- Holds a small laser scanner low in the nose of a site robot, where it looks out through a slot under the chin.
- Datum: middle plane x = 0, nose toward -y, floor z = 0.
- Scanner: 50 x 50 base, centred at y = -351 with its underside at z = 62; 67 high, 130 g; two M3 threads in the base at x = ±18, y = -363.
- Support: underside of a shelf at z = 130, front edge at y = -321, with M4 threads at x = ±15, y = -302.
- A bumper's bar comes back to y = -380 at the height of the scanner's base.
- Guide blocks and switches stand beyond x = ±35.
- The scanner must not shake on its mount while the robot rolls over 10 mm steps.
- Dust and splashes. 100 per year.

The scanner hangs ahead of the shelf and below it, so a Z of folded sheet joins the two directly: a flange under the shelf, a web down behind the scanner and a foot under its base. Laser cutting and two bends need no tool at this volume.

The scanner weighs little more than 1 N. Stiffness matters more than strength, and 2.28 mm steel at the full 50 mm width of the base gives plenty.

The web's face lies at y = -322, leaving 4 mm behind the scanner. The foot ends flush with the base at y = -376, 4 mm short of where the bumper's bar stops.

Both pairs of screws go in from below, so scanner and bracket can be joined on the bench and fitted as one. The holes are plain clearance holes, 4.5 mm above and 3.4 mm in the foot. Black powder coat keeps off rust.

The part in FreeCAD (millimetres):

```python
"""Scanner bracket."""

import FreeCAD as App
import Part
from FreeCAD import Vector

DOOR_T = 2.28
CLEAR = {3: 3.4, 4: 4.5, 5: 5.5, 6: 6.6, 8: 9, 10: 11, 12: 13, 20: 21}  # clearance holes, ISO 273
FRAME_SCREW = 4  # M4, into the shelf's threads
SHELF_Z = 130
SCANNER_Y = -351
SCANNER_Z = 62
SCANNER_BASE = 50
SCANNER_HOLES, SCANNER_SCREWS = [(-18, -12), (18, -12)], [(-15, -302), (15, -302)]
BEND_R = 2.5  # inside the bends


def edges_at(shape, *places):
    """The edges across the bracket whose middles lie at these (y, z)."""
    middles = [Vector(0, y, z) for y, z in places]
    return [e for e in shape.Edges if any(e.CenterOfMass.distanceToPoint(m) < 1e-3 for m in middles)]


def moved_by(point, places):
    return [(point[0] + x, point[1] + y) for x, y in places]


web = SCANNER_Y + SCANNER_BASE / 2 + 4
front = SCANNER_SCREWS[0][1] + 10
back = SCANNER_Y - SCANNER_BASE / 2

section = [
    (front, SHELF_Z),
    (web, SHELF_Z),
    (web, SCANNER_Z),
    (back, SCANNER_Z),
    (back, SCANNER_Z - DOOR_T),
    (web + DOOR_T, SCANNER_Z - DOOR_T),
    (web + DOOR_T, SHELF_Z - DOOR_T),
    (front, SHELF_Z - DOOR_T),
]
points = [Vector(-SCANNER_BASE / 2, y, z) for y, z in section]
bracket = Part.Face(Part.makePolygon(points + points[:1])).extrude(Vector(SCANNER_BASE, 0, 0))

# the bends, inside and outside
bracket = bracket.makeFillet(BEND_R, edges_at(bracket, (web, SCANNER_Z), (web + DOOR_T, SHELF_Z - DOOR_T)))
bracket = bracket.makeFillet(BEND_R + DOOR_T, edges_at(bracket, (web, SHELF_Z), (web + DOOR_T, SCANNER_Z - DOOR_T)))

for d, z, places in (
    (CLEAR[FRAME_SCREW], SHELF_Z, SCANNER_SCREWS),
    (CLEAR[3], SCANNER_Z, moved_by((0, SCANNER_Y), SCANNER_HOLES)),
):
    for x, y in places:
        bracket = bracket.cut(Part.makeCylinder(d / 2, DOOR_T + 2, Vector(x, y, z - DOOR_T - 1)))

result = bracket
Part.show(result)
```
